An output shaft of a micro servo needs a plain upper bearing, fitted into the aluminium cover from inside. Datum: the cover's lip, z = 0, measured downward; mm.
- Seat: bore 4.80, open from z 0.55 down. The lip has a 4.2 hole.
- Journal: Ø3.99, hardened, longer than the seat on both sides.
- The shaft's wheel has its top face at z 0.75. It should rise by 0.10 and then stop on this bearing.
- Load: up to 142 N sideways at stall, swinging ±60°, greased.
- Side play adds to the servo's free play, so keep it near 0.01.
- 20,000 a year.

The space between lip and wheel is 0.75; less the 0.10 of float, the bush is 0.65 long. It stands 0.1 out of its seat, so the wheel touches bronze and not the cover.

At stall the pressure is at most 142/(4 × 0.6) = 59 MPa, counting the length without the lead-in. Phosphor bronze bears that in slow, greased swinging against a hard journal.

The outside is 4.78, which leaves 0.02 for adhesive. A press fit would squeeze the 0.39 wall and close the bore; bonded, it stays at its reamed 4.00. Turning suits the ring: bore and thrust face are cut in one chucking, so they are square. A 0.05 chamfer on the upper rim clears the corner of the seat, and another at the lower mouth of the bore lets the shaft in.

The part in CadQuery (millimetres):

```python
"""Bush. z = 0 is its thrust face, and z runs up toward the cover's lip. Names in _Z are heights above the underside of the servo's case."""

import cadquery as cq

CASE_H = 16.6
FINE_EDGE = 0.05
BOND = 0.02  # play of the seats in which motor, bearing and bush are bonded
MESH_A_FACE = 0.3  # motor pinion to gear A
MESH_B_FACE = 0.3  # A to B
MESH_C_FACE = 0.35  # B to C
MESH_D_FACE = 0.75  # C to D
MESH_OUT_FACE = 1.4  # D to the wheel of the output shaft
WHEEL_GAP, OUTPUT_GAP = 0.15, 0.1  # between wheels that overlap; under the output wheel, which floats only upward
DECK_Z = 11.85
WHEEL_A_Z = DECK_Z + WHEEL_GAP  # A and B stand on shims, on two bosses of the deck; C stands on A, and D on B
WHEEL_B_Z = WHEEL_A_Z + MESH_A_FACE + WHEEL_GAP
WHEEL_C_Z = WHEEL_B_Z + MESH_B_FACE + WHEEL_GAP
WHEEL_D_Z = WHEEL_C_Z + MESH_C_FACE + WHEEL_GAP
OUTPUT_WHEEL_Z = WHEEL_D_Z + MESH_D_FACE + OUTPUT_GAP
TOP_D_Z = OUTPUT_WHEEL_Z + MESH_OUT_FACE
OUTPUT_FLOAT = 0.1  # between the wheel and the bush
BUSH_Z, BUSH_TOP_Z = TOP_D_Z + OUTPUT_FLOAT, CASE_H - 0.2  # it lies against a lip of the cover
BUSH_BORE = 4
BUSH_SEAT = 4.8
BUSH_D = BUSH_SEAT - BOND

result = (
    cq.Workplane("XY")
    .circle(BUSH_D / 2)
    .extrude(BUSH_TOP_Z - BUSH_Z)
    .faces(">Z")
    .edges()
    .chamfer(FINE_EDGE)
    .faces(">Z")
    .workplane()
    .hole(BUSH_BORE)
    .faces("<Z")
    .edges(cq.selectors.RadiusNthSelector(0))
    .chamfer(FINE_EDGE)
)
```
